Design the screw closure for a single-use polypropylene sample tube, turned by fingers or by a capping chuck. The datum is the tube's rim.

**Interfaces**
- Rim: flat from 8.8 to 10.4 mm diameter; bore 8.6 mm.
- Neck thread: right-hand, two starts, 11.4 x 1.25 mm, 0.4 mm deep, from 0.8 to 6.4 mm below the rim.
- Tube collar: 12.8 mm across, its top 8.2 mm below the rim. The closure must not touch it.
- Bought O-ring, 8 mm bore and 1 mm cord. The closure carries it and squeezes it on the rim by about 20%, with its room under 85% full.

**Limits**
- 13.5 mm across; 7 mm above the rim.
- Closing torque up to 180 N mm; tight at 95 kPa from inside.
- Steam at 121 °C with the closure loose, storage at -80 °C, ethanol and dilute bleach.
- Green; 20 million needed yearly.

The O-ring must come away with the closure, so a plug of 8.3 mm stretches it by 4% and grips it. The plug also centres the cap in the 8.6 mm bore, and its tapered end lets the ring slide on.

The ring's channel runs from the plug to a 10.6 mm seat. At a gap of 0.79 mm the stretched cord is squeezed by 20% and fills 84% of it. The seat is flush with the thread's crests, so a one-piece mould core can unscrew.

Green medical PP stands the steam and is injection moulded. The skirt ends 7.6 mm below the rim, 0.6 mm above the collar, so the ring stops the cap. The mouth opens to 11.6 mm to guide it onto the neck.

Thirty-six flutes, about 0.13 mm deep, give grip. They run out through the top, so the cap leaves the cavity straight, and leave at least 0.64 mm of wall over the thread. The gate mark sits in a dimple below the top rim.

The part in build123d (millimetres):

```python
"""Cap, mouth down.

The origin is the centre of its mouth; the sealed tube's rim lies at z = 7.61.
TUBE_H, CAP_Z, THREAD_TOP and THREAD_Z are heights above the tube's foot.
"""

from math import radians, tan
from build123d import *

DRAFT = 0.5
SLOPE = tan(radians(DRAFT))
EDGE_R, FINE_R = 0.2, 0.1
THREAD_D, PITCH, STARTS, THREAD_DEPTH = 11.4, 1.25, 2, 0.4
TURNS = 2  # from first catch to sealed
LEAD = PITCH * STARTS
THREAD_L = TURNS * LEAD
RING_CORD = 1
SQUEEZE = 0.21
GLAND = RING_CORD * (1 - SQUEEZE)
SEAT_D = THREAD_D - 2 * THREAD_DEPTH  # flush with the cap's crests, so that the mould's core screws out
CAP_D, CAP_TOP_D, CAP_H, CAP_EDGE_R = 13.1, 12.9, 9.6, 0.3
BAND_H = 1.3
FLUTES, FLUTE_R, FLUTE_DEPTH = 36, 0.4, 0.15
DISH_D, DISH_DEPTH = 9, 0.2
DIMPLE_R, DIMPLE_DEPTH = 2.5, 0.15
ROOF = 1.2
CAP_MOUTH_D = 11.6  # slips over the neck's thread
PLUG_D, PLUG_H, PLUG_WALL = 8.3, 2, 0.8  # holds the ring by 4% of stretch and centres the cap in the bore
PLUG_LEAD, PLUG_LEAD_H = 0.25, 0.7
TUBE_H = 45
NECK_LEAD_H = 0.8  # at both ends of the thread
CAP_Z = TUBE_H + GLAND + ROOF - CAP_H
THREAD_TOP = TUBE_H - NECK_LEAD_H
THREAD_Z = THREAD_TOP - THREAD_L  # where the cap's thread begins when sealed


def corners(sketch, *points):
    return [sketch.vertices().sort_by_distance(point)[0] for point in points]


ceiling, seat_z = CAP_H - ROOF, TUBE_H - CAP_Z
with BuildPart() as cap:
    # Body with its dished top
    with BuildSketch(Plane.XZ) as outside:
        top_edge = (CAP_TOP_D / 2, CAP_H)
        with BuildLine():
            Polyline((0, CAP_H - DISH_DEPTH), (0, 0), (CAP_D / 2, 0), top_edge, (DISH_D / 2, CAP_H))
            TangentArc((0, CAP_H - DISH_DEPTH), (DISH_D / 2, CAP_H), tangent=(1, 0))
        make_face()
        fillet(corners(outside, top_edge), CAP_EDGE_R)
    revolve(axis=Axis.Z)

    # Mouth, thread, ring channel and hollow plug
    with BuildSketch(Plane.XZ) as inside:
        plug_end, hollow_r = ceiling - PLUG_H, PLUG_D / 2 - PLUG_WALL
        thread = [(THREAD_D / 2, THREAD_Z - CAP_Z), (THREAD_D / 2, seat_z), (SEAT_D / 2, seat_z)]
        channel = [(SEAT_D / 2, ceiling), (PLUG_D / 2, ceiling)]
        plug = [(PLUG_D / 2, plug_end + PLUG_LEAD_H), (PLUG_D / 2 - PLUG_LEAD, plug_end), (hollow_r, plug_end)]
        plug_root = (hollow_r - PLUG_H * SLOPE, ceiling)
        Polygon((0, 0), (CAP_MOUTH_D / 2, 0), *thread, *channel, *plug, plug_root, (0, ceiling), align=None)
        fillet(corners(inside, thread[1], *channel), FINE_R)
        fillet(corners(inside, plug_root), EDGE_R)
    revolve(axis=Axis.Z, mode=Mode.SUBTRACT)

    # Flutes between the grip ribs, above the plain band
    with BuildSketch(Plane.XY.offset(BAND_H)):
        with PolarLocations(CAP_D / 2 + FLUTE_R - FLUTE_DEPTH, FLUTES):
            Circle(FLUTE_R)
    extrude(amount=CAP_H, taper=-DRAFT, mode=Mode.SUBTRACT)

    # Gate dimple
    with Locations((0, 0, CAP_H - DISH_DEPTH - DIMPLE_DEPTH + DIMPLE_R)):
        Sphere(DIMPLE_R, mode=Mode.SUBTRACT)

result = cap.part
```
